Four copper current pins hang through the baseplate of a vacuum coater, each sealed by an O-ring. Screws are tightened on them at both ends, with 2 N m at the top, and heavy cables pull at their feet. One part under the plate must keep all four from turning. 40 a year.

Datum: chamber axis and the plate's top face.

- Pins at (-26, -70), (0, -70), (26, -70) and (0, 70): 24 mm round, with flats 20 mm across that face ±y from -28 down.
- Water fittings stand out of the flats from -36 down.
- Two M4 pillars at (0, ±30) end at -30.
- A pump clamp passes this level; its nearest corner is at (42.2, -48.9).
- Threaded ports of 25 mm pass it at (0, -113) and (0, 112).
- The pins carry up to 12 V against each other and the plate, and are expected to stay under 70 °C.

Turning a pin would work its O-ring and twist the source above it, so I hold each by its flats in a plate that doesn't conduct. Phenolic laminate insulates and is stiff; it is milled from sheet.

- **Windows:** 20.1 mm across for flats of 20. On a flat 13.3 mm wide, 0.1 mm of play lets a pin turn by about 0.4°. At 2 N m the flat's edges press with some 2000/13.3 = 150 N.
- **One window for three:** separate ones, 25 mm long at 26 mm pitch, would leave webs of 1 mm. A single window of 77 mm takes the row.
- **Thickness:** 5 mm, from -30 to -35, which fits between the start of the flats and the water fittings.
- **Outline:** 86 mm wide at the row, tapering to 40 at the end beyond the single pin. Straight sides would run into the pump's clamp; the taper clears it by 1.6 mm.
- **Fixing:** two 4.5 mm holes, 60 mm apart.

The part in CadQuery (millimetres):

```python
"""Pin yoke. Takes the four pins by their flats, so that no screw or cable turns them on their seals, or rocks them along y. z = 0 is its underside, 35 below the plate's top face."""

import cadquery as cq


def pair_of(dx, dy, about=(0, 0)):
    return [(about[0] + i * dx / 2, about[1] + i * dy / 2) for i in (-1, 1)]


CLEAR = {2: 2.4, 3: 3.4, 4: 4.5, 5: 5.5, 6: 6.6, 8: 9}  # clearance holes
SOURCE_PITCH = 26
PIN_Y = 70
SOURCE_X = [-SOURCE_PITCH, 0, SOURCE_PITCH]
PINS = [*[(x, -PIN_Y) for x in SOURCE_X], (0, PIN_Y)]  # the last is the common
PIN_BODY_D = 24
PIN_FLATS = 20
YOKE_OUTLINE = [(-43, -94), (43, -94), (43, -66), (20, 94), (-20, 94), (-43, -66)]
YOKE_T = 5
YOKE_PLAY = 0.1
YOKE_FEET = pair_of(0, 60)


def oblong(w, h, r, at, t):
    return cq.Workplane("XY").center(*at).rect(w, h).extrude(t).edges("|Z").fillet(r)


yoke = (
    cq.Workplane("XY")
    .polyline(YOKE_OUTLINE)
    .close()
    .extrude(YOKE_T)
    .edges("|Z")
    .edges("<Y or >Y")
    .fillet(4)
)
for span, middle in ((2 * SOURCE_PITCH, PINS[1]), (0, PINS[3])):
    yoke = yoke.cut(oblong(span + PIN_BODY_D + 1, PIN_FLATS + YOKE_PLAY, 5, middle, YOKE_T))
yoke = (
    yoke.faces(">Z")
    .workplane(origin=(0, 0, 0))
    .pushPoints(YOKE_FEET)
    .hole(CLEAR[4])
)

result = yoke
```
